A quadcopter stands on two plug-in legs. This piece holds one of them under the body plate.

Origin: where the leg's axis meets the plate's underside; x outward, y fore and aft.
- The leg is a 14 mm tube leaning outward by 20 degrees. Measured down its axis, it starts 8.1 mm from the plate and has a 2.6 mm cross hole along y at 16 mm.
- The plate, 2 mm thick, has M2.5 screw holes at (-3.4, ±12) and (17.6, ±7), with screws entering from above, and 2.7 mm locating holes at (8, ±13).
- A battery passes at x = -15.9; stay clear of it.
- Landing load: 44 N upward at x = 68.6 mm, 188.5 mm below the plate.
- The leg comes off with a hex key and may not turn in use.
- Wet grass. 6,000 a year.

The landing force tips the foot about its outer edge. With that edge at x = 22, the moment is 44 N x 46.6 mm = 2.05 N m. The inner screws have a 25 mm lever, so each pulls about 40 N, which brass inserts in a 4.3 mm foot can take. The foot ends at x = -13, clear of the battery.

I mould it in PA6-GF30, parted in the leg's plane, with two slides along the leg. The screws stand at 20 degrees to those slides, so the insert holes are drilled in a jig. The locating pegs are tapered to let the slide go.

The socket reaches 36 mm down the axis and holds 28 mm of tube, with a 2.2 mm wall. Its bore is 14.1 mm, and a 1.8 mm slit with a pinch screw takes out the play. A bolt through the tube's cross hole stops it from turning or dropping out. Both nuts sit in hexagon pockets, so one key is enough.

CAD program (CadQuery, mm):

```python
"""Leg socket."""

import math
import cadquery as cq

ARM_Z = 211  # arm axes above the floor
PLATE = 2
BODY_GAP = 24
SKID_SPACING = 228
LEG_LEAN = 20
DRAFT = 1
LEAD_IN, EDGE_BREAK = 0.5, 0.3
BLEND = 1
TUBE_PLAY = 0.1  # on the diameter, between a ground tube and its slit socket
SCREW_HOLE = 2.7
NUT_POCKET = 5.2  # across flats
INSERT_D = 3.5
INSERT_DEPTH = 5.5
PEG_D, PEG_H = 2.3, 1.5  # pilots that enter screw-size holes in the lower plate
STRUT_D, STRUT_LENGTH = 14, 187
STRAP_X = 42
CROSS_X = 56
LUG_R = 5
LUG_HALF = 6.5
LUG_BLEND = 2
LUG_SEAT = 4.5  # floor of the nut pocket, along y from the slit's middle
SLIT = 1.8
TEE_STOP = 5.5  # shoulder for the strut
WAIST_R = 4
FOOT_BACK, FOOT_FRONT, FOOT_L, FOOT_T, FOOT_R = 13, 22, 32, 4.3, 1.5
FOOT_INNER_Y, FOOT_OUTER_Y = 12, 7  # the plate's screws, to either side of the leg's plane
FOOT_PEG_X, FOOT_PEGS = 8, 26
SOCKET_D, SOCKET_L, SOCKET_VENT = 18.5, 36, 11
SOCKET_LUG_AT, SOCKET_LUG_OUT, SOCKET_SLIT_FROM = 28.5, 10.5, 13
SOCKET_BOLT_AT, SOCKET_BOLT_FACE, SOCKET_BOLT_SEAT = 16, 11, 9  # cross bolt through the strut
SLEEVE_D = 17
SKID_Z = SLEEVE_D / 2
LOWER_Z = ARM_Z - BODY_GAP / 2 - PLATE  # undersides of the plates
LEG_LENGTH = (LOWER_Z - SKID_Z) / math.cos(math.radians(LEG_LEAN))
SOCKET_X = SKID_SPACING / 2 - LEG_LENGTH * math.sin(math.radians(LEG_LEAN))
SOCKET_STOP = LEG_LENGTH - TEE_STOP - STRUT_LENGTH
FOOT_SCREWS = [(x - SOCKET_X, side * y) for x, y in ((STRAP_X, FOOT_INNER_Y), (CROSS_X + FOOT_OUTER_Y, FOOT_OUTER_Y)) for side in (1, -1)]
ACROSS = (math.cos(math.radians(LEG_LEAN)), 0, math.sin(math.radians(LEG_LEAN)))
UP_STRUT = (-math.sin(math.radians(LEG_LEAN)), 0, math.cos(math.radians(LEG_LEAN)))
STRUT_PLANE = cq.Plane((0, 0, 0), ACROSS, UP_STRUT)  # z runs up the strut
SIDE_PLANE = cq.Plane((0, 0, 0), ACROSS, (0, -1, 0))  # y runs up the strut


def socket_bore():
    """The stepped room in the leg socket, with its slit."""
    r = (STRUT_D + TUBE_PLAY) / 2
    bore = (
        cq.Workplane(SIDE_PLANE)
        .polyline([(0, FOOT_T), (0, -SOCKET_L), (r + LEAD_IN, -SOCKET_L), (r, LEAD_IN - SOCKET_L), (r, -SOCKET_STOP),
                   (SOCKET_VENT / 2, -SOCKET_STOP), (SOCKET_VENT / 2, FOOT_T)])
        .close()
        .revolve(360, (0, 0, 0), (0, 1, 0))
    )
    slit = (
        cq.Workplane(STRUT_PLANE)
        .workplane(offset=-SOCKET_L)
        .box(SOCKET_LUG_OUT + LUG_R + 1, SLIT, SOCKET_L - SOCKET_SLIT_FROM, centered=(False, True, False))
    )
    return bore.union(slit)


def leg_socket_moulding():
    """Its top lies on z = 0, where the strut's axis meets the lower plate; the strut leaves toward +x."""
    lug, bolt = (SOCKET_LUG_OUT, -SOCKET_LUG_AT), (0, -SOCKET_BOLT_AT)
    foot = cq.Sketch().rect(FOOT_BACK + FOOT_FRONT, 2 * FOOT_T).vertices().fillet(FOOT_R)
    socket = (
        cq.Workplane("XZ")
        .center((FOOT_FRONT - FOOT_BACK) / 2, 0)
        .placeSketch(foot)
        .extrude(FOOT_L / 2, taper=DRAFT)
        .mirror("XZ", union=True)
    )
    barrel = (
        cq.Workplane(cq.Plane((0, 0, 0), (0, 1, 0), UP_STRUT))
        .workplane(offset=-SOCKET_L)
        .circle(SOCKET_D / 2)
        .extrude(SOCKET_L + FOOT_T)
    )
    under_foot = cq.selectors.BoxSelector(
        (-SOCKET_D / 2, -SOCKET_D / 2, -FOOT_T - BLEND), (SOCKET_D / 2, SOCKET_D / 2, -FOOT_T / 2)
    )
    socket = socket.union(barrel).edges(under_foot).fillet(BLEND)

    # Pinch lug, and the bosses of the cross bolt
    pinch_lug = (
        cq.Workplane(SIDE_PLANE)
        .center(SOCKET_LUG_OUT / 2, -SOCKET_LUG_AT)
        .slot2D(SOCKET_LUG_OUT + 2 * LUG_R, 2 * LUG_R)
        .extrude(LUG_HALF, taper=DRAFT)
        .mirror("XZ", union=True)
    )
    socket = (
        socket.union(pinch_lug)
        .faces("%CYLINDER")
        .edges()
        .filter(lambda e: e.Center().x > SOCKET_LUG_OUT and not e.IsClosed())
        .fillet(LUG_BLEND)
    )
    bosses = (
        cq.Workplane(SIDE_PLANE)
        .center(*bolt)
        .circle(WAIST_R)
        .extrude(SOCKET_BOLT_FACE, taper=DRAFT)
        .mirror("XZ", union=True)
    )
    above = cq.Workplane("XY").box(100, 100, 50, centered=(True, True, False))
    socket = socket.union(bosses).cut(above).cut(socket_bore())

    corner_r = NUT_POCKET / 2 / math.cos(math.radians(30))
    nut = [(corner_r * math.cos(math.radians(a)), corner_r * math.sin(math.radians(a))) for a in range(30, 390, 60)]
    for place, seat in ((lug, LUG_SEAT), (bolt, SOCKET_BOLT_SEAT)):
        hole = (
            cq.Workplane(SIDE_PLANE)
            .workplane(offset=-FOOT_L / 2)
            .center(*place)
            .circle(SCREW_HOLE / 2)
            .extrude(FOOT_L)
        )
        pocket = (
            cq.Workplane(SIDE_PLANE)
            .workplane(offset=-seat)
            .center(*place)
            .polyline(nut)
            .close()
            .extrude(-LUG_HALF)
        )
        socket = socket.cut(hole).cut(pocket)

    pegs = (
        cq.Workplane("XY")
        .pushPoints([(FOOT_PEG_X, -FOOT_PEGS / 2), (FOOT_PEG_X, FOOT_PEGS / 2)])
        .circle(PEG_D / 2)
        .extrude(PEG_H, taper=LEG_LEAN + 2 * DRAFT)
    )
    return socket.union(pegs)


result = (
    leg_socket_moulding()
    .copyWorkplane(cq.Workplane("XY"))
    .pushPoints(FOOT_SCREWS)
    .cskHole(INSERT_D, INSERT_D + 2 * EDGE_BREAK, 90, depth=INSERT_DEPTH)
)
```
